- Keeps water out where the encoder cable's outlet is screwed to the side of a servo motor's plastic cover, to IP65. Datum: the middle of the cover's hole, on its flat pad; mm.
- The hole is 9.0 x 6.8 with corners of 2.1, through a wall 2.4 thick. Its long side is along x.
- A plug with a section of 6.3 x 4.1 passes through at assembly. Afterwards four thin leads stay there and must not chafe on the hole's edge.
- The outlet's sole is a square of 17.4 with corners of 4.2, one diagonal along x. The outlet is hollow: the sole is a rim 1.4 wide, and is solid to a radius of 3.6 round each foot.
- Two feet on the outlet, 3.8 across at y = ±7, bottom on the pad and hold the outlet 1.15 above it. A screw runs through each.
- Oil mist, and warmth from the motor.
- Needed: 50,000 a year.

Two jobs meet at this hole: sealing the joint and guarding the leads. A pressed rubber part does both, and nitrile stands the oil.

The flat plate has the outline of the outlet's sole and is 1.5 thick. The outlet's feet stop it at 1.15, so the rubber is squeezed by 23% however hard the screws are driven. Holes of 4.0 let the feet through. Between each of them and the middle opening 2.5 of rubber is left. The 1.6 next to the foot is squeezed and seals; the other 0.9 lies over the cover's hole. Along the outlet's rim the squeezed band is 1.4 wide.

A collar on the underside lines the hole. It is 2.2 long, so it ends just inside the 2.4 wall and can't catch on anything behind. Its wall is 0.9 thick, which leaves an opening of 7.2 x 5.0: the plug passes with about 0.45 on each side, and the leads then lie against rubber. The collar also holds the seal in place while the outlet is screwed on.

The mould parts at the flat top, and the collar forms in the lower half.

The model, in CadQuery:

```python
"""Encoder seal. A flat seal with a collar that lines the hole in the cover."""

import cadquery as cq

DRAFT = 1
CAP_W = 17.4
CAP_R = 4.2
CAP_SEAL_T = 1.5
CAP_SCREW_Y = 7
CAP_FOOT_D = 3.8
GROMMET, GROMMET_WALL, GROMMET_L = (9, 6.8, 2.1), 0.9, 2.2  # the leads' plug passes through it


def grommet(inset=0):
    return (
        cq.Sketch()
        .rect(GROMMET[0] - 2 * inset, GROMMET[1] - 2 * inset)
        .vertices()
        .fillet(GROMMET[2] - inset)
        .reset()
    )


def cap_outline():
    """The encoder outlet's square, one diagonal along x."""
    return cq.Sketch().rect(CAP_W, CAP_W, angle=45).vertices().fillet(CAP_R).reset()


collar = cq.Workplane("XY").placeSketch(grommet()).extrude(-GROMMET_L, taper=DRAFT)
opening = cq.Workplane("XY").placeSketch(grommet(GROMMET_WALL)).extrude(GROMMET_L, both=True)

result = (
    cq.Workplane("XY")
    .placeSketch(cap_outline())
    .extrude(CAP_SEAL_T)
    .union(collar)
    .cut(opening)
    .faces(">Z")
    .workplane(origin=(0, 0, CAP_SEAL_T))
    .pushPoints([(0, CAP_SCREW_Y), (0, -CAP_SCREW_Y)])
    .hole(CAP_FOOT_D + 0.2)
)
```
